A robot's swinging bumper is held out by coil springs. Each spring needs a guide that also sets how far out the bumper rests.

- The guide is clamped by an M6 screw, at about 4 kN, between the bumper's aluminium bar (5052-H32) and a 22 mm washer, both with 6.6 mm holes.
- At rest the bar's back is 30.24 mm from the outer face of a 4.76 mm frame plate. The washer then lies against the plate's inner face.
- The guide passes through a slot in the plate, 11 mm wide and 14.5 mm high. The slot's middle lies 1.5 mm below the guide's axis at rest, because the guide sinks there by about 3 mm in a full push.
- Spring: 15.6 mm inside diameter, 12 N at rest.
- A full push moves the guide about 17.5 mm through the plate and tilts it 5.6°.
- Dry indoor use, with a small rub at every bump.
- Four per robot, 240 a year.

The length does the real work: 30.24 + 4.76 = 35 mm puts the bar at its rest position as soon as the washer meets the plate. No adjustment is needed.

A plain turned tube is enough. The 10 mm outside diameter leaves 0.5 mm on each side in the slot and runs loosely inside the spring. The bore is 6.2 mm, close on the M6 screw, so the sleeve stays centred.

That leaves a wall of 1.9 mm. With the outer edges broken by 0.5 mm, and 6.6 mm holes in the bar and the washer, the clamped ring at each end is 29.4 mm², and 4 kN loads it to 136 MPa. The aluminium bar is the softer side; it yields at 160 MPa or more, so it holds. C45 takes this easily, and it resists the rubbing in the slot. The broken edges also help the sleeve into the slot at assembly. Zinc plating keeps it from rusting.

The part in build123d (millimetres):

```python
"""Guide sleeve."""

from build123d import *

def outline(points, grow=0):
    """A polygon; a third number at a corner is its radius."""
    turn = sum(a[0] * b[1] - a[1] * b[0] for a, b in zip(points, points[1:] + points[:1]))
    with BuildSketch() as sketch:
        Polygon(*[p[:2] for p in (points if turn > 0 else points[::-1])], align=None)
        for p in points:
            if len(p) > 2 and p[2]:
                fillet(sketch.vertices().sort_by_distance(p[:2])[0], p[2])
        if grow:
            offset(amount=grow, kind=Kind.INTERSECTION)
    return sketch.sketch


def is_groove(steps, k):
    return 0 < k < len(steps) - 1 and steps[k][0] < min(steps[k - 1][0], steps[k + 1][0])


def contour(steps, inside=False, edge=0.5):
    """A turned outline (radius, z) from its steps (diameter, up to z, lead-in), with its edges broken."""
    points, z = [], 0
    for k, (d, end, *lead) in enumerate(steps):
        sign, r = -1 if inside else 1, d / 2
        before, after = (0 if not inside and is_groove(steps, k + j) and steps[k + 2 * j][0] > d else sign * (r - steps[k + j][0] / 2) if 0 <= k + j < len(steps) else 9 for j in (-1, 1))
        first, last = (min(lead[0] if lead else edge, rise) if d and rise > 0.6 else 0 for rise in (before, after))
        points += [(r - sign * first, z), (r, z + first)] if first else [(r, z)]
        points += [(r, end - last), (r - sign * last, end)] if last else [(r, end)]
        z = end
    return points


def section(outer, inner=None):
    """Half the section of a turned piece, in the plane XZ."""
    return Plane.XZ * outline(contour(outer) + contour(inner or [(0, outer[-1][1])], True)[::-1])


SLEEVE_LENGTH = 35
GUIDE_SLEEVE = [(10, SLEEVE_LENGTH)], [(6.2, SLEEVE_LENGTH, 0)]

with BuildPart() as sleeve:
    revolve(section(*GUIDE_SLEEVE), Axis.Z)

result = sleeve.part
```
